- Turns with a robot joint's output, brings its angle back through the hollow motor shaft to an encoder, and guides wires.
- Datum: the tube's front end, z = 0.
- Output flange: bore 12 mm, z 0 to 7; the tube must stay fixed in it.
- Lip seal for a 12 mm shaft at z 9.5 to 12.5. It turns with the motor, up to 3,800 rpm.
- Motor shaft: bore 13 mm, z 12.5 to 86.5; it must not touch.
- Encoder rotor: bore 12 mm, z 96.1 to 107, with an M2 set screw at z 105.3. It must slide on and off.
- Rubber grommets for a 10 mm bore at both ends.
- Load: only the drag of seal and encoder. Grease on the front side.
- 4,800 a year.

Between the grommets' 10 mm and the 12 mm seats only 1 mm of wall is left, and a seal runs on it at motor speed. That calls for steel, and for a hard one: the lip runs at 2.4 m/s and needs a track of at least 45 HRC, where tempered stock has about 30. So the tube is 42CrMo4, turned and milled, then hardened and tempered to 45 to 50 HRC, with press seat, seal track and encoder seat ground last in one holding so that they run true to each other.

The press seat is 12.04 mm for the 12 mm bore. Behind it the tube is 11.98 mm, so seal and encoder slide on. That leaves about 0.5 mm all round inside the motor shaft.

A 15 mm collar, 1.5 mm thick, stops the pressing at exactly 7 mm and so sets where the encoder end lies. It ends 1 mm short of the seal. At the rear a flat 0.3 mm deep and 3.5 mm long takes the set screw. Its burr stays below the round, and the encoder still comes off. This end goes through the seal first, and its 0.3 mm chamfer and the edges of the flat could cut the lip. So the tube is fitted with a thin, coned cap over flat and end, at most 12.8 mm across to pass the motor shaft, and the cap is drawn off at the rear.

The model, in build123d:

```python
"""Cable tube."""

import math
from types import SimpleNamespace
from build123d import *

TIGHT = 0.04  # interference of a press fit
PLATE_T = 3.5
LIP_TOP = 9.5
NOSE_GAP = 10.5
PEG_D = 3
PEG_PLAY = 0.02
LOCK_D = 2
RECESS_TOP = 2.5
WALL = 3
CAN_WALL = 3.5
SHIELD_T = 3
BRAKE_ANGLE = 110
HEAD_ANGLE = 228
TUBE_D, TUBE_BORE, TUBE_TOP, TUBE_PLAY = 12, 10, 31.5, 0.02
TUBE_COLLAR_D, TUBE_COLLAR_T, TUBE_FLAT, TUBE_FLAT_L = 15, 1.5, 5.7, 3.5
CAP_PILLAR = 20


def joint_size(**sizes):
    """One of the two sizes of joint, with what follows from its main sizes."""
    j = SimpleNamespace(**sizes)
    j.nose_z = NOSE_GAP - j.out
    j.gear_z = LIP_TOP - j.out
    j.shoulder = j.gear_z + j.gear_l + SHIELD_T
    j.room_r = j.d / 2 - WALL
    j.can_r = j.stator_d / 2 + CAN_WALL
    j.pillar_r = j.room_r - 4.5
    j.cap_seat = j.deck + CAP_PILLAR
    j.pin_r = j.stator_d / 2 + 5
    j.head_r = j.pillar_r - 1
    j.seam_rise = j.d / 2 * math.tan(math.radians(j.slope))
    j.seam_plane = Pos(0, 0, j.seam) * Rot(0, -j.slope, 0)
    j.port_face = Pos(j.port, 0, 0) * Rot(0, 90, 0)
    j.brake_at = Rot(0, 0, BRAKE_ANGLE) * Pos(j.pin_r, 0, 0)
    j.head_at = Rot(0, 0, HEAD_ANGLE) * Pos(j.head_r, 0, 0)
    j.step = 360 / (j.bolts + 1)  # the dowel takes the first place on the bolt circle
    lock_angle = j.step / 2 + math.degrees((PEG_D + LOCK_D + 2 * PEG_PLAY) / j.pcd)
    j.lock_at = Rot(0, 0, lock_angle) * Pos(j.nose / 2, 0, PLATE_T / 2) * Rot(0, 90, 0)
    return j


LARGE = joint_size(
    name="Large", d=90, nose=85, out=67, port=48, seam=42, slope=8, top=61, top_d=87, deck=11,
    spigot=65, pcd=74, bolts=10,
    gear=17, gear_d=80, gear_l=26.5, ring_l=19, gear_pcd=74, gear_screws=12, gear_screw_l=30,
    spline_d=60, spline_pcd=54, spline_screws=16, cup_d=43,
    stator_d=60, shrink=0.07, stator_bore=35, stack=24, wave_t=0.41)


def half_section(points, rounds=()):
    """A closed outline of (r, z) points; a third number is the radius of the arc that ends there, positive clockwise.
    rounds: (index of a point, fillet radius)."""
    with BuildSketch(Plane.XZ, mode=Mode.PRIVATE) as outline:
        with BuildLine():
            for start, end in zip(points, [*points[1:], points[0]]):
                if len(end) == 3:
                    RadiusArc(start[:2], end[:2], end[2])
                else:
                    Line(start[:2], end)
        make_face()
        for index, radius in rounds:
            fillet(outline.vertices().sort_by_distance((*points[index][:2], 0))[0], radius)
    return outline.sketch


TUBE_L, TUBE_SEAT_L = LARGE.out + LARGE.deck + TUBE_TOP - RECESS_TOP, LIP_TOP - RECESS_TOP


def tube_sides():
    """The outside, from the press seat and from the encoder's end, each up to the collar."""
    seat, r, collar, c = (TUBE_D + TIGHT) / 2, (TUBE_D - TUBE_PLAY) / 2, TUBE_COLLAR_D / 2, 0.3
    return ([(seat - c, 0), (seat, c), (seat, TUBE_SEAT_L), (collar, TUBE_SEAT_L)],
            [(r - c, TUBE_L), (r, TUBE_L - c), (r, TUBE_SEAT_L + TUBE_COLLAR_T), (collar, TUBE_SEAT_L + TUBE_COLLAR_T)])


front, rear = tube_sides()
with BuildPart() as part:
    revolve(half_section([(TUBE_BORE / 2, 0), *front, *rear[::-1], (TUBE_BORE / 2, TUBE_L)]).rotate(Axis.Z, 180), Axis.Z)
    with Locations((TUBE_FLAT, 0, TUBE_L)):  # for the encoder's set screw
        Box(TUBE_D, TUBE_D, TUBE_FLAT_L, align=(Align.MIN, Align.CENTER, Align.MAX), mode=Mode.SUBTRACT)

result = part.part
```
